- Covers the retaining ring and bearing at the top of an actuator's pinion, and lets people see the pinion turn.
- Datum: the actuator's flat top face, on the pinion axis.
- Pinion end, from 10 to 20 mm up: 14 mm across, knurled, with two flats 10 mm apart. A 4 mm slot in its end face must stay open for another shaft's tang.
- Below that: a 20 mm shaft up to 7.5 mm, and a retaining ring 25.5 mm across up to 3.7 mm.
- Room: bracket feet start 31 mm from the axis; apart from that other shaft, the next piece above is 33 mm up.
- Turns a quarter turn with the pinion and carries no load. Outdoors.
- 5,000 a year, fitted by hand without fasteners.

With no load to carry, the cap only has to grip and shed rain. It is moulded in ASA as a 2 mm shell. ABS would suit the same shape, but sunlight makes it brittle, and the socket, always stretched over the knurl, could then crack and lose its grip. ASA stands sunlight.

A sloping top leads down to a skirt 40.4 mm across, which ends 0.5 mm above the actuator: close enough to keep dirt off the ring, yet free to turn.

The socket goes right through, so the pinion's end finishes flush with the cap's top and its slot stays open. The socket grips on a straight land only 2.8 mm long, 13.91 mm across and 9.95 mm between flats, which is slightly tight on the knurl. Below it the socket opens by 1 degree, so it starts easily and leaves the core.

Four arrows stand about half a millimetre proud of the slope, so that movement shows.

The part in build123d (millimetres):

```python
"""Position cap, moulded in ASA to stand sunlight."""

from build123d import *

ACT_TOP = 53.5
PINION_TOP = ACT_TOP + 20
DRIVE_D = 14
DRIVE_AF = 10
DRIVE_H = 10
DRAFT = 1.5


def level(z, down=False):
    return Plane((0, 0, z), (1, 0, 0), (0, 0, -1 if down else 1))


def turned(points, axis=Axis.Z, mode=Mode.ADD):
    """Revolves (radius, place along the axis) points."""
    with BuildSketch(Plane.XZ if axis == Axis.Z else Plane.YX) as half:
        with BuildLine():
            Polyline(*points, close=True)
        make_face()
    revolve(half.sketch, axis, mode=mode)


def flatted(d, x, y):
    """A circle cut down to flats x and y apart."""
    with BuildSketch() as outline:
        Circle(d / 2)
        Rectangle(x, y, mode=Mode.INTERSECT)
    return outline.sketch


def drafted(outline, height, angle=DRAFT, mode=Mode.ADD, edge=0):
    """Extrudes each face of a sketch, narrowing by the angle; edge rounds the end that it starts from."""
    for face in outline.faces():
        way = face.normal_at() * height
        with BuildPart() as block:
            extrude(face, abs(height), dir=way.normalized())
            draft(block.faces().filter_by(Axis((0, 0, 0), way), reverse=True), Plane(face.center(), z_dir=way), angle)
            if edge:
                fillet(block.edges().group_by(Axis((0, 0, 0), way))[0], edge)
        add(block.part, mode=mode)


def keyed_socket(d, af, top, depth):
    """A moulded socket for a shaft with two flats: a straight land above a drafted lead-in."""
    land = level(top - 2.8) * flatted(d, af, d + 1)
    extrude(land, 2.8, mode=Mode.SUBTRACT)
    drafted(land, 2.8 - depth, -1, Mode.SUBTRACT)


top = PINION_TOP - ACT_TOP
with BuildPart() as p:
    with BuildSketch(level(7), mode=Mode.PRIVATE) as arrows:
        with PolarLocations(0, 4):
            Polygon((12, -2.5), (15.3, -2.5), (15.3, -4), (18.7, 0), (15.3, 4), (15.3, 2.5), (12, 2.5), align=None)
    drafted(arrows.sketch, top - 7, 1)
    turned([(19, 8), (20.7, 8), (14.2, top - 1), (13, top - 1)], mode=Mode.INTERSECT)
    turned([(0, top), (13, top), (20, 8), (20.2, 0.5), (18.2, 0.5), (18, 7.5), (11.9, top - 2), (8.7, top - 2), (8.5, top - DRIVE_H), (0, top - DRIVE_H)])
    keyed_socket(DRIVE_D - 0.09, DRIVE_AF - 0.05, top, DRIVE_H)

result = p.part
```
